This plate closes the top of a welded stand and is the seat of a robot arm's foot. All positions are from the stand's vertical axis.

- The foot is 307 mm square with 20 mm corner radii. Four M16 screws on a 260 mm square reach 22 mm below it.
- Two 10 mm dowels at (100, −138) and (−100, 138) mm reach 20 mm below the foot.
- Under the plate stands a square tube, 250 mm outside with 10 mm walls and 20 mm outer corner radii, welded all round. Four gussets meet the plate on its diagonals, from 196 to 207 mm.
- The arm tilts its foot with up to 2,000 N m, and twists it with 4,000 N m when it runs into its end stop.
- The seat must be flat after welding.
- Hands reach under the rim.
- 100 a year.

Welding will pull the plate out of flat, so the order of work settles the design. It is laser cut from 25 mm S235 and welded to the stand. Then it is ground to 24.5 mm, drilled, tapped and reamed.

The outline repeats the foot's 307 mm square. The thickness gives the M16 screws their full 22 mm of thread, about 1.4 diameters. The arm turns, so it can tilt the foot any way; across a diagonal one screw takes the most, 2,000 / 0.368 = 5.4 kN. If the two dowels had to take the end stop's twist alone, each would carry 4,000 / 0.34 = 11.8 kN, or 150 MPa of shear.

Screw and dowel holes all lie outside the tube, so they can go right through. A 120 mm opening in the middle vents the tube. Four 7 mm holes beside it take the screws that hold the plate while the lower rim gets its 0.5 mm chamfer.

The model, in CadQuery:

```python
"""Top plate."""

import cadquery as cq

EDGE_BREAK = 0.5  # on cut edges that a hand meets, where the piece is too large to tumble
TOP_BLANK = 25
TOP_T = TOP_BLANK - 0.5  # ground flat after welding
PEDESTAL_VENT, HOLDING_HOLES = 120, (180 / 2, 45, 360, 4)  # screws through four holes within the tube hold the plate while its lower rim is chamfered
FOOT = 307
FOOT_R = 20
FOOT_BOLTS = (260, 260, 2, 2)
FOOT_PINS = [(100, -138), (-100, 138)]
VENT_D = 7

plate = (
    cq.Workplane("XY")
    .box(FOOT, FOOT, TOP_T, centered=(True, True, False))
    .edges("|Z")
    .fillet(FOOT_R)
    .faces("<Z")
    .edges()
    .chamfer(EDGE_BREAK)
)

plate = (
    plate.faces(">Z")
    .workplane(origin=(0, 0, TOP_T))
    .hole(PEDESTAL_VENT)
    .polarArray(*HOLDING_HOLES)
    .hole(VENT_D)
    .rarray(*FOOT_BOLTS)
    .hole(16)
    .pushPoints(FOOT_PINS)
    .hole(10)
)

result = plate
```
